This is the main support of a crank drive that shakes sample tubes 35 times a second. It holds the crankshaft's front ball bearing and, together with a second upright behind it, carries the shaft guide.

Take the crank axis and the bearing's front face as datum. The bearing is 40 mm outside and 12 mm wide. It carries 1,280 N, which loads the whole outer ring in turn, and it must locate the shaft both ways. A steel plate lies 161 mm below the axis, with a gap 100 mm wide in its middle. The guide, 64 mm wide, rests 75 mm above. Between them the motor passes through: 132 mm in diameter, centred 110 mm below the axis, and adjustable 2 mm up or down. In front, a 72 mm flywheel turns 4 mm ahead of the bearing, with a 24 mm boss that reaches the inner ring. A sensor block, 18 mm square and 35 mm long, must face the flywheel's rim from one side with a 2 mm gap. Its two M3 screws lie 25 mm behind its sensing face, 5.5 mm above and below the axis. The plate's M6 screws stand 79 mm and its 5 mm dowels 67 mm to either side of the axis; the guide's M6 screws stand 22 mm to either side, with one 5 mm dowel in the middle. All of these are 7 mm behind the bearing's front face. 300 a year.

The motor sits right below the bearing, so the upright becomes an arch. Its opening is 142 mm, which leaves 5 mm round the motor and 3 mm once that is adjusted. The legs are 19 mm wide at their narrowest: 1,280/(2 x 19 x 20) = 1.7 MPa of direct stress.

The plate is 20 mm thick, which holds a 3 mm lip, the 12 mm bearing, a circlip groove and 3 mm of metal behind it. Lip and circlip locate the shaft both ways, and the lip stays 1 mm clear of the flywheel. Because the load goes round the outer ring, a loose ring would creep. The seat is therefore bored to 39.97 mm H6 for a press fit. That leaves 0.003 to 0.030 mm of interference when cold, but the aluminium outgrows the steel ring by 0.009 mm when both warm by 20 °C, so with the press alone the loosest pairs would still creep. The ring is also bonded into its seat with bearing retaining compound, of medium strength so that a worn bearing can still be pressed out. Ring and seat are degreased first, the compound is kept off the bearing's seals, and it cures for a day before the drive runs.

It is milled from 6061 plate, with the seat bored in one set-up. M6 threads and 5 mm dowel holes in the foot and head edges fix it to plate and guide; the dowels keep the alignment set at assembly. Two M3 threads in the front face take the sensor.

The part in build123d (millimetres):

```python
"""Front upright. Its rear face is on top; the bearing lies between a lip and a circlip.

y is the height above the bench: the crank axis is at x = 0, y = 237, and the bearing's front face at z = 3.
"""

from build123d import *

T = 1.5
BASE_T = 8
FOOT_H = 32
FLOOR = FOOT_H + BASE_T
SPRING_L = 23
RETAINER_T = 3
SEAT_T = 2
DAMPER_H = RETAINER_T + SPRING_L + SEAT_T
SPRUNG_Z = FLOOR + DAMPER_H
FRAME_Z = SPRUNG_Z + BASE_T
BELT_C = 110
MOTOR_Z = FLOOR + 87
CRANK_Z = MOTOR_Z + BELT_C
FRONT_T = 20
FRONT_W = 180
FRONT_FOOT = 79
ARCH_D = 142
BEARING_OD = 40
BEARING_W = 12
BEARING_LIP = 3
LIP_BORE, BORE_GROOVE, BORE_GROOVE_W = 34, 42.5, 1.85  # DIN 472 40 x 1.75
HEAD_Z = FLOOR + 272
HEAD_W = 64
HEAD_SCREW_X = 22
DOWEL_D = 5
DOWEL_L = 16
DOWEL_IN = 12
EDGE_THREAD, DOWEL_DEPTH, SENSOR_THREAD = 17, DOWEL_L / 2 + 2, 9
SENSOR_X, SENSOR_HOLES = -38, [(-25, -5.5), (-25, 5.5)]
RING_PRESS = 0.03  # the outer ring is also bonded in, with retaining compound
FRONT_BORE = BEARING_OD - RING_PRESS
LEAD_IN = 0.6
PITCH = {3: 0.5, 4: 0.7, 5: 0.8, 6: 1, 8: 1.25, 10: 1.5}
UP, DOWN = (Align.CENTER, Align.CENTER, Align.MIN), (Align.CENTER, Align.CENTER, Align.MAX)


def pairs(*points):
    """Each point and its mirror image across x = 0."""
    return [(side * x, *rest) for x, *rest in points for side in (-1, 1)]


def holes(places, d, depth=2 * T):
    """Holes in the open part; each goes down its place's z."""
    with Locations(*places):
        Cylinder(d / 2, depth, align=DOWN, mode=Mode.SUBTRACT)


def mouths(places, d, size=LEAD_IN):
    """Lead-ins of holes in the open part."""
    with Locations(*places):
        Cone(d / 2 - 1, d / 2 + size, size + 1, align=DOWN, mode=Mode.SUBTRACT)


def tapped(places, d, depth):
    """Blind threads, drilled three pitches deeper."""
    holes(places, d, depth)
    holes(places, d - PITCH[d], depth + 3 * PITCH[d])


def facing(x, y, z, way):
    return Location(Plane((x, y, z), z_dir=way))


def turned(*steps, bore=0):
    """A round piece from (diameter, from, to) along z."""
    with BuildPart() as part:
        for d, start, end in steps:
            with Locations((0, 0, start)):
                Cylinder(d / 2, end - start, align=UP)
        if bore:
            Hole(bore / 2)
    return part.part


def upright(width, knee, thick, foot):
    """Lies flat, with y upward from the floor; the crankshaft's bore is left out."""
    with BuildPart() as plate:
        with BuildSketch():
            right = [(width / 2, FRAME_Z), (width / 2, knee), (HEAD_W / 2, HEAD_Z)]
            Polygon(*right, *[(-x, y) for x, y in reversed(right)], align=None)
        extrude(amount=thick)
        tapped([facing(x, y, thick / 2, (0, way, 0)) for x, y, way in pairs((foot, FRAME_Z, -1), (HEAD_SCREW_X, HEAD_Z, 1))], 6, EDGE_THREAD)
        holes([facing(x, y, thick / 2, (0, way, 0)) for x, y, way in [(0, HEAD_Z, 1), *pairs((foot - DOWEL_IN, FRAME_Z, -1))]], DOWEL_D, DOWEL_DEPTH)
    return plate.part


with BuildPart() as plate:
    add(upright(FRONT_W, CRANK_Z - 20, FRONT_T, FRONT_FOOT))
    holes([(0, MOTOR_Z, FRONT_T)], ARCH_D, FRONT_T)
    with Locations((0, CRANK_Z)):
        groove = BEARING_LIP + BEARING_W
        add(turned((LIP_BORE, 0, FRONT_T), (FRONT_BORE, BEARING_LIP, FRONT_T), (BORE_GROOVE, groove, groove + BORE_GROOVE_W)), mode=Mode.SUBTRACT)
    mouths([(0, CRANK_Z, FRONT_T)], FRONT_BORE)
    tapped([facing(-SENSOR_X - x, CRANK_Z + z, 0, (0, 0, -1)) for x, z in SENSOR_HOLES], 3, SENSOR_THREAD)

result = plate.part
```
